- Purpose: to hang a metal motor deck under the top flange of a robot arm's base. The motor's pinion drives a wheel on the turntable above, so the deck must not wander sideways; the gears' centres should hold within 0.2 mm.
- Four posts, at x ±45 and y ±48 from the base axis.
- Above: a plastic flange with a 4.5 mm hole. Its underside may be recessed by up to 1 mm.
- Below: a deck 3 mm thick, its upper face 23 mm under the flange. Its holes can be reamed.
- Load: when the arm is stalled, the teeth push the deck sideways with 292 N, mainly along y, at x -42, so the two nearest posts take nearly all of it.
- The deck is removed from below for service.
- Yearly need: 800.

A plain post on clearance holes would let the deck shift by the play of its screws, and the gears with it. So this one locates at both ends. Its 10 mm body enters a seat 1 mm deep in the flange, and a 5.96 mm spigot enters a 6 mm reamed hole in the deck. Body and spigot are turned from 6061 aluminium, and the body is 24 mm long to fill the seat.

The spigot is 2.5 mm long in a 3 mm deck, so the screw's head clamps the deck and not the spigot's end.

Each of the two loaded posts takes 146 N. Held at both ends over 23 mm, it bends with 146 × 11.5 = 1,680 N mm, or about 18 MPa in the drilled body.

One M4 thread runs right through and serves the screws from both ends. The deck comes off while the posts stay on the flange.

The model, in OpenSCAD:

```openscad
// Deck post, upright on its own axis: z = 0 is the deck's upper face, the spigot lies below it, and the flange's underside is at z = 23.

$fn = 96;

LEAD_IN = 0.4;
DECK_POST_L = 23;
DECK_POST_D = 10;
POST_SPIGOT = 5.96;
POST_SPIGOT_L = 2.5;
SEAT = 1;
BORE = 4;
eps = 0.01;

length = DECK_POST_L + SEAT;
d = DECK_POST_D;

module post() {
    rotate_extrude()
        polygon([
            [0, -POST_SPIGOT_L],
            [POST_SPIGOT / 2 - LEAD_IN, -POST_SPIGOT_L],
            [POST_SPIGOT / 2, -POST_SPIGOT_L + LEAD_IN],
            [POST_SPIGOT / 2, 0],
            [d / 2, 0],
            [d / 2, length - LEAD_IN],
            [d / 2 - LEAD_IN, length],
            [0, length]
        ]);
}

difference() {
    post();
    translate([0, 0, -POST_SPIGOT_L - eps])
        cylinder(d = BORE, h = length + POST_SPIGOT_L + 2 * eps);
}
```
